A magnet-carrying piston must run centred in a polished 15 mm stainless bore without metal touching metal. Two of these rings carry it, one at each end of the magnets.

- Seat on the piston: 12 mm across and 2.2 mm long, closed by a 14.5 mm shoulder on one side and a 14.4 mm steel ring on the other.
- Off-centre magnets pull sideways; allow 24 N on each ring.
- Speed up to 500 mm/s, greased once for life, -10 to 60 °C.
- Play in the bore must stay near 0.1 mm, since more play means more side pull. The ring must not be loose on its seat.
- 40,000 a year.

Acetal slides well on polished steel with grease and moulds to close sizes. On its seat the ring is 14.9 mm outside, which gives 0.1 mm of play in the bore, and 2 mm wide, so it is never clamped in its 2.2 mm seat.

Its hole is moulded at 11.85 mm, smaller than the seat. A 1 mm split lets it open slightly, so a hole moulded small still lies snug, but nothing closes a large one. A hole of 12 mm, equal to the seat, could come out at 12.05 mm, and the ring would be loose on its seat by at least 0.05 mm, on top of the 0.1 mm in the bore. At 11.85 mm even the largest hole, 11.9 mm, has to spring open on to the seat. That adds 0.15 mm to the outside, so the ring is moulded at 14.75 mm to measure 14.9 mm on the seat.

Chamfers of 0.3 mm help it over the seat and leave 1.4 mm of running width. The pressure is about 24 / (15 x 1.4) = 1.1 MPa, so wear has to be tested. Opposite the split a flat, 0.45 mm deep, takes the gate. Its scar then stays below the running surface and can't scratch the bore.

CAD program (FreeCAD, mm):

```python
"""Inner wear ring."""

import FreeCAD as App
import Part
from FreeCAD import Vector

BORE = 15
LEAD_IN = 0.3
GATE_FLAT = 0.45  # keeps the gate's scar of each wear ring off the bore round it
INNER_RING_HOLE = 11.85  # free size: it springs open on to the piston's 12 mm seat
INNER_RING_D = BORE - 0.25  # free size: 0.1 under the bore once the ring is on its seat
INNER_RING_W, INNER_RING_SPLIT = 2, 1

ring = Part.makeCylinder(INNER_RING_D / 2, INNER_RING_W)
ring = ring.cut(Part.makeCylinder(INNER_RING_HOLE / 2, INNER_RING_W))
ring = ring.makeChamfer(LEAD_IN, [e for e in ring.Edges if isinstance(e.Curve, Part.Circle)])

# the split and the gate's flat
split = Part.makeBox(
    INNER_RING_D / 2,
    INNER_RING_SPLIT,
    INNER_RING_W,
    Vector(-INNER_RING_D * 3 / 4, -INNER_RING_SPLIT / 2, 0),
)
flat = Part.makeBox(BORE, BORE, INNER_RING_W, Vector(INNER_RING_D / 2 - GATE_FLAT, -BORE / 2, 0))
ring = ring.cut(split).cut(flat).removeSplitter()

result = ring
Part.show(result)
```
